We need the top of a two-station welding turntable, 60 a year. Each station holds parts up to 500 x 300 mm, the 300 running outward from 90 mm off the axis. Customers bolt down their own fixtures with M8 screws and 10 mm pins. All 1,500 N may stand on one station, centred 240 mm from the axis. The top gets spatter and carries 220 A of welding current.

Measure from the axis, on the underside; the stations lie toward +y and -y. A hub flange of 175 mm carries the table with eight M12 cap screws on a 150 mm circle, the first on the x axis; the 64 mm spindle rises 12 mm through its centre. A stop block hangs at x = 128, y = 0, held by two M8 screws at ±11 mm and two 8 mm dowels at ±27 mm along x. A copper current ring covers radii 180 to 220, with twelve M5 screws on a 426 mm circle, the first at 15°. Nothing may stand above the work surface.

A station's outer corner lies √(390² + 250²) = 463 mm from the axis, which makes the disc 1,000 mm across. Mild steel plate is cheap, takes threads and carries the current. It is cut by laser and ground on both faces to 18.1 mm, then blackened, except where the copper ring needs bare metal.

With the full load on one side, the plate bends at the hub's edge with 1,500 N × 152 mm over a width of 175 mm, or 24 MPa.

Sixty M8 threads on a 100 mm grid and twelve reamed 10 mm holes hold the fixtures. The hub's screws sit in counterbores 12.5 mm deep, which sink their 12 mm heads and leave 5.6 mm of plate under them. The holes for stop block and ring are blind from below, so the work surface stays closed there; the M8 tap drill's point stops about 1.5 mm short of it.

CAD program (CadQuery, mm):

```python
"""Table."""

import math
import cadquery as cq

PITCH = {3: 0.5, 4: 0.7, 5: 0.8, 6: 1, 8: 1.25, 10: 1.5, 12: 1.75, 16: 1.5}  # ISO coarse, but for the fine M16 x 1.5
CLEARANCE = {3: 3.4, 4: 4.5, 5: 5.5, 6: 6.6, 8: 9, 10: 11, 12: 13.5}
TABLE_D = 1000
TABLE_BORE = 64
TABLE_CIRCLE = 150
TABLE_T = 18.1  # ground flat on both sides
GRID, GRID_FIRST = 100, 130
TABLE_DOWELS = [(sx * x, sy * y) for sx in (-1, 1) for sy in (-1, 1) for x, y in ((150, 180), (250, 180), (150, 380))]
DOG_X = 128
RING_CIRCLE = 426


def polar(r, angle):
    return r * math.cos(math.radians(angle)), r * math.sin(math.radians(angle))


def bolt_circle(d, count, first=None):
    first = 180 / count if first is None else first
    return [polar(d / 2, first + 360 * k / count) for k in range(count)]


def spun(profile):
    """A profile (radius, z) revolved about z."""
    return cq.Workplane("XZ").polyline(profile).close().revolve(360, (0, 0), (0, 1)).val()


def tap_drill(d, depth):
    """Diameter and full depth of the hole under a thread."""
    return round(d - PITCH[d] + 0.01, 1), depth + 2 * PITCH[d]


def tap(d, depth):
    r = d / 2
    core, deep = tap_drill(d, depth)
    return spun([(0, 0), (r, 0), (r, depth), (core / 2, depth), (core / 2, deep), (0, deep + 0.3 * core)])


def ream(d, depth):
    r, deep = d / 2, depth + 1
    return spun([(0, 0), (r, 0), (r, deep), (0, deep + 0.3 * d)])


def from_below(tool, points):
    return cq.Workplane("XY").pushPoints(points).eachpoint(lambda loc: tool.moved(loc))


DOG_SCREWS = [(DOG_X - 11, 0), (DOG_X + 11, 0)]
DOG_DOWELS = [(DOG_X - 27, 0), (DOG_X + 27, 0)]
RING_SCREWS = bolt_circle(RING_CIRCLE, 12)


def fixture_grid():
    points = [(GRID * i, side * (GRID_FIRST + GRID * j)) for side in (-1, 1) for j in range(4) for i in range(-4, 5)]
    return [p for p in points if math.hypot(*p) < TABLE_D / 2 - 20]


def table():
    return (
        cq.Workplane("XY", origin=(0, 0, TABLE_T))
        .circle(TABLE_D / 2)
        .circle((TABLE_BORE + 0.4) / 2)
        .extrude(-TABLE_T)
        .pushPoints(bolt_circle(TABLE_CIRCLE, 8, 0))
        .cboreHole(CLEARANCE[12], 24, 12.5)
        .pushPoints(TABLE_DOWELS)
        .hole(10)
        .pushPoints(fixture_grid())
        .hole(8)
        .cut(from_below(ream(8, 12), DOG_DOWELS))
        .cut(from_below(tap(8, 12), DOG_SCREWS))
        .cut(from_below(tap(5, 11), RING_SCREWS))
    )


result = table()
```
